A snake-headed combat robot bites with two jaws, and this is the backbone and hooked tooth of the upper one. Measured from its pivot with the mouth wide open, a link pulls on it 47.1 mm ahead and 33.8 mm below, through a bought bronze bush 10 mm in diameter and 6 long; the link's two bars leave 7 mm between them. The pivot itself is a steel tube 16 mm in diameter that this part must carry.

The tip has to reach about 150 mm ahead, to meet the lower jaw after a swing of 35° downward. It bites with up to 410 N, and takes 1,030 N at the tip if it alone is jammed open. Thin curved steel flanks cover both its sides from 22 to 136 mm ahead. The whole robot is close to its weight limit. One is needed a year.

Everything acts in one plane, so a flat plate does the work: 5 mm S355, laser-cut, which welds readily to the tube and the flanks. Five millimetres also runs freely in the 7 mm between the link's bars.

The beak is worked hardest 41 mm behind the tip, where it is 14 mm deep. There the jammed jaw sees 1,030 x 41 / (5 x 14² / 6) = 259 MPa, against a yield of 355; a normal bite gives 103. Most of the back is one long arc, and the tip hooks down to hold what it catches.

From pivot to link runs a straight arm 20 mm wide, so there is 5 mm of steel round the bush. The pivot's hole is 16.2 mm, an easy fit for the tube before welding. The bush's seat is reamed to 10 mm only after welding, since the heat moves it. The plate is therefore cut with a 9.7 mm hole, as the program draws it: one of the finished size would leave the reamer nothing to cut.

A three-cornered window with 8 mm corners saves weight between the flanks, where the plate is deep and they hide it. It leaves a strip only about 9 mm deep along the back, which relies on the flanks, once welded on, to brace it.

The part in CadQuery (millimetres):

```python
"""Upper jaw blade, lying flat with its pivot at the origin: -X is ahead, +Y is up."""

from math import acos, atan2, cos, degrees, dist, radians, sin
import cadquery as cq

FLOOR_Z = -34
FRONT_X = -110
LEAN = 6  # degrees, of the post that carries the pivot
PIVOT_X = -54
UPPER_PIVOT_Z = 120
BLADE_T = 5
JAW_BOSS_D = 16
JAW_ROOT_R = 16
LINK_BUSH_D = 10
REAMING = 0.3  # left in the bush's seat, which is reamed to 10 after welding
EYE_R = 10
UPPER_ARM = 58
UPPER_BLADE = ((0, 16), (-11, 19), (-22, 20.5), (-62, 23), (-134, 14), (-145, 5), (-151, -10), (-141, -1), (-128, 3), (-92, 2), (-64, -14))
BLADE_WINDOW, BLADE_WINDOW_R = ((-84, 13), (-18, 13), (-43, -22)), 8  # between the flanks
RAM_Z = -4
CROSSHEAD_X = -215
EARS = (19, -28)
LINK_L = 32


def polar(radius, angle, centre=(0, 0)):
    return centre[0] + radius * cos(radians(angle)), centre[1] + radius * sin(radians(angle))


POST = cq.Location((FRONT_X, 0, FLOOR_Z), (0, -LEAN, 0))


def post_point(x, z):
    point = (POST * cq.Location((x, 0, z))).toTuple()[0]
    return point[0], point[2]


def eye_angle(pivot, pin, arm, hand):
    """Where a jaw's arm points when its link reaches the pin that pulls it."""
    span = dist(pivot, pin)
    return degrees(atan2(pin[1] - pivot[1], pin[0] - pivot[0]) + hand * acos((arm**2 + span**2 - LINK_L**2) / (2 * arm * span)))


UPPER_PIVOT = post_point(PIVOT_X, UPPER_PIVOT_Z)
UPPER_PIN = (CROSSHEAD_X, RAM_Z + EARS[0])
UPPER_ANGLE = eye_angle(UPPER_PIVOT, UPPER_PIN, UPPER_ARM, -1)


def window(corners, radius):
    """A lightening window with round corners."""
    return cq.Workplane("XY").polyline(corners).close().extrude(BLADE_T).edges("|Z").fillet(radius)


def blade(points, arm, angle):
    eye = polar(arm, angle)
    outline = cq.Workplane("XY").moveTo(*points[0])
    for k in range(0, len(points) - 1, 2):
        outline = outline.threePointArc(points[k + 1], points[k + 2])
    plate = outline.lineTo(*eye).lineTo(0, 0).close().extrude(BLADE_T)

    arm_slot = (
        cq.Workplane("XY")
        .moveTo(*polar(arm / 2, angle))
        .slot2D(arm + 2 * EYE_R, 2 * EYE_R, angle)
        .extrude(BLADE_T)
    )
    root = cq.Workplane("XY").circle(JAW_ROOT_R + 1).extrude(BLADE_T)
    pivot_hole = cq.Workplane("XY").circle(JAW_BOSS_D / 2 + 0.1).extrude(BLADE_T)
    eye_hole = cq.Workplane("XY").moveTo(*eye).circle((LINK_BUSH_D - REAMING) / 2).extrude(BLADE_T)
    return plate.union(arm_slot).union(root).cut(pivot_hole).cut(eye_hole)


result = blade(UPPER_BLADE, UPPER_ARM, UPPER_ANGLE).cut(window(BLADE_WINDOW, BLADE_WINDOW_R))
```
